The hood of a robot cell needs its front panel, which also holds the status light. Sizes in mm; y from the cell's front, z from the floor.

- It spans 697 between two side panels. Their outline, which it follows, runs at y 270 and slopes back at 45° over 27 at top and bottom, to z 1,585 and z 1,365.
- It meets the roof and the hood's floor at y 320.
- The status light has a lit face of 447.4 x 12.4 on a body 520 x 18, with two M4 threads 500 apart. A standing operator must see it, but it must not shine down on the deck, where cameras work.
- People take hold of the hood's edges.
- Yearly need: 120.

A single strip of 1.5 mm DC01 with four 45° folds follows the side panels. The folds and the two 23 mm lips at top and bottom stiffen it over its 697 mm, so it needs no frame of its own. The brake works from the edges inward, so that the finished folds stay clear of the tool.

The light goes into the upper slope. That face looks up and forward, toward a standing operator and away from the deck. It is 27 x √2 = 38 mm wide, enough for the 18 mm body behind it. The window is 448 x 13 mm, which leaves 0.3 mm round the lit face, and two 4.5 mm holes 500 mm apart take the screws.

The long edges, both ends and the window are ground by 0.3 mm, because hands reach them. The panel is welded to the side panels and powder-coated with them.

The part in CadQuery (millimetres):

```python
"""Hood front."""

import math
import cadquery as cq

HALF = 350                        # half the cabinet's width
SKIN = 1.5
INSIDE = HALF - SKIN
HOOD_Z = 1365
TOP_Z = 1585
HOOD_Y = 270
FACET = 27
HOOD_LIP_Y = 320
LIGHT_BAR, LIGHT_BAR_PITCH = (448, 13), 500
CLEAR = {2: 2.4, 3: 3.4, 4: 4.5, 5: 5.5, 6: 6.6, 8: 9}

FACET_PLANE = cq.Plane((0, HOOD_Y + FACET / 2, TOP_Z - FACET / 2), (1, 0, 0), (0, -1, 1))


def hood_block(inset, r):
    """The hood's outline as a solid block, set in from the outside, with bends of radius r."""
    facet = FACET - inset * (2 - math.sqrt(2))
    y, z0, z1 = HOOD_Y + inset, HOOD_Z + inset, TOP_Z - inset
    return (
        cq.Workplane("YZ", origin=(-INSIDE, 0, 0))
        .polyline([(HOOD_LIP_Y, z0), (y + facet, z0), (y, z0 + facet), (y, z1 - facet), (y + facet, z1), (HOOD_LIP_Y, z1)])
        .close()
        .extrude(2 * INSIDE)
        .edges("|X")
        .edges("not >Y")
        .fillet(r)
    )


def make_hood_front():
    sheet = hood_block(0, 2 * SKIN).cut(hood_block(SKIN, SKIN))
    light_bar = (
        cq.Workplane(FACET_PLANE)
        .workplane(offset=-2)
        .placeSketch(cq.Sketch().rect(*LIGHT_BAR).vertices().fillet(1))
        .extrude(3)
    )
    screws = (
        cq.Workplane(FACET_PLANE)
        .workplane(offset=-2)
        .pushPoints([(-LIGHT_BAR_PITCH / 2, 0), (LIGHT_BAR_PITCH / 2, 0)])
        .circle(CLEAR[4] / 2)
        .extrude(3)
    )
    return sheet.cut(light_bar).cut(screws)


result = make_hood_front()
```
